Two water inlets at the tail of a firefighting robot overhang their pipework's main support. They need a second support on the deck. Dimensions start at the point where the two branches' axes meet, rearward, and at the deck's top.

- Branches: stainless 304, 95 mm outside, axes level and 82 mm above the deck, spreading 20° to each side.
- Free length for the support: 85 to 165 mm rearward.
- Two M6 threads in the deck, 112 mm rearward and 112 mm either side of the middle.
- Aerials at the sides limit the width to 280 mm.
- Hoses and fittings press down with up to 500 N, bumps included.
- Ahead of the meeting point the branches are one pipe, also 95 mm outside, whose front end is free while the support goes on. The support must stay with the pipework when that is unbolted.
- Wet and hot surroundings; 100 robots a year, one each.

One bent plate can hold both branches and stand on the deck. I cut it from 5 mm stainless 304, so that it welds to the pipes without mixing metals, and bend it once into an upright 138 mm high and a foot 52 mm long. Two separate saddles would need more parts and more setting up.

The branches pass through a single slot, 95.4 mm high, whose rounded ends follow their outer sides. The plate slips on from the front, over the single pipe, because the branches spread too far at their rear ends. It is then welded to them, so it lifts off with them. Where it stands, 148 mm behind the branching point, the slot is 209 mm long. A width of 250 mm leaves 20 mm of plate at each end.

Those two legs, 20 × 5 mm each, carry 500 N at under 3 MPa. The foot points forward to the deck's threads and has two 6.6 mm holes. The top corners are rounded by 40 mm, as hoses and hands come near them.

CAD program (CadQuery, mm):

```python
"""Inlet arch. y runs rearward from the upright's rear face, 148 behind the point where the branches' axes meet; z runs up from the deck's top.
DECK_Z, PIPE_Z, FORK_Y, ARCH_Y and ARCH_SCREWS are places on the robot, counted from its own origin."""

from math import cos, radians, tan
import cadquery as cq

CLEAR = {3: 3.4, 4: 4.5, 5: 5.5, 6: 6.6, 8: 9, 10: 11, 12: 13.5}  # ISO 273 medium
DECK_Z = 454
PIPE_Z = 536
BEND_D = 95
FORK_Y = 400
FORK_ANGLE = 20
ARCH_Y, ARCH_T, ARCH_W, ARCH_FOOT, ARCH_SCREWS = 548, 5, 250, 52, [(-112, 512), (112, 512)]

rise, top = PIPE_Z - DECK_Z, PIPE_Z - DECK_Z + 56
spread = (ARCH_Y - FORK_Y) * tan(radians(FORK_ANGLE)) + BEND_D / 2 * (1 / cos(radians(FORK_ANGLE)) - 1)
bend = ARCH_T + 7  # outside radius of the bent sheet

arch = (
    cq.Workplane("YZ")
    .moveTo(-ARCH_FOOT, 0)
    .lineTo(-bend, 0)
    .tangentArcPoint((0, bend), relative=False)
    .lineTo(0, top)
    .lineTo(-ARCH_T, top)
    .lineTo(-ARCH_T, bend)
    .tangentArcPoint((-bend, ARCH_T), relative=False)
    .lineTo(-ARCH_FOOT, ARCH_T)
    .close()
    .extrude(ARCH_W / 2, both=True)
    .edges("|Y and >Z")
    .fillet(40)
)
arch = arch.cut(
    cq.Workplane("XZ", origin=(0, 0, rise))
    .slot2D(2 * spread + BEND_D + 0.4, BEND_D + 0.4)
    .extrude(ARCH_T)
)
arch = arch.cut(
    cq.Workplane("XY")
    .pushPoints([(x, y - ARCH_Y) for x, y in ARCH_SCREWS])
    .circle(CLEAR[6] / 2)
    .extrude(ARCH_T)
)

result = arch
```
